- Purpose: ends each stroke of an air cylinder's piston softly. One sits at each end of the piston, 40,000 a year in all.
- Piston end: a flat land, 15.92 mm across, with a nose: neck 7.6 mm in diameter and 1.3 mm long, then a bead of 8.2 mm, 0.5 mm long.
- It strikes a flat cover with a central pocket, 9 mm wide and chamfered to 9.6 mm. The pocket's floor is at least 0.7 mm below the face, and the nose must not reach it.
- Bore around it: 16 mm. Length available: up to 4 mm.
- Regular stops: 0.11 J. Rare: 0.63 J, with 141 N of air thrust behind it.
- Starting air at 0.06 MPa enters at the bore wall and must reach the whole piston, against 3 to 7 N of seal drag.
- Greasy, -10 to 60 °C.

The stop needs a tough elastomer that can be fitted without glue. I choose urethane of 95 Shore A, injection moulded through an edge gate.

The ring is 3 mm thick, which leaves 3 - 1.8 + 0.7 = 1.9 mm before the nose touches. I estimate 0.6 mm and 700 N for the regular stop, and 1.3 mm and 2 kN for the rare one; both need testing. The 13.5 mm outside leaves 1.25 mm all round for the bulge, which fills that room at little more than 1.3 mm of squeeze.

A 1.2 mm web with a 7.6 mm hole snaps over the bead. In front of it the hole widens from 8.4 to 9.6 mm, so the whole striking face lands on flat metal.

If that face sealed, starting air would act on just 58 mm² outside it: 3.5 N, perhaps less than the drag. Four slots, 1 mm wide and 0.4 mm deep, cross the face and leave 63 mm² of contact.

The part in CadQuery (millimetres):

```python
"""Bumper. Urethane ring that snaps over the piston's bead. It sits on z = 0; vents cross the face that strikes."""

import cadquery as cq

EDGE = 0.3  # broken edges and small lead-ins
BUSH_D = 9
BUMPER_D, BUMPER_THICK, BUMPER_RELIEF_D, BUMPER_PLAY = 13.5, 3, 8.4, 0.1  # 95 Shore A, with room to bulge in the bore
BUMPER_MOUTH_D = BUSH_D + 2 * EDGE  # so that its whole face lands on either cover
VENT_W, VENT_DEPTH, VENTS = 1, 0.4, 4
NECK_D = 7.6
NECK_W = 1.3


def half_section(*points):
    """A sketch for revolving about Z, from (diameter, z) corners."""
    return cq.Workplane("XZ").polyline([(d / 2, z) for d, z in points]).close()


bumper = (
    half_section(
        (NECK_D + 2 * EDGE, 0), (BUMPER_D, 0), (BUMPER_D, BUMPER_THICK), (BUMPER_MOUTH_D, BUMPER_THICK),
        (BUMPER_RELIEF_D, NECK_W - BUMPER_PLAY), (NECK_D, NECK_W - BUMPER_PLAY), (NECK_D, EDGE))
    .revolve(360, (0, 0, 0), (0, 1, 0))
    .faces(">Z").workplane(origin=(0, 0, 0))
    .polarArray(BUMPER_D / 2, 180 / VENTS, 360, VENTS)
    .rect(BUMPER_D / 2, VENT_W)
    .cutBlind(-VENT_DEPTH)
)

result = bumper
```
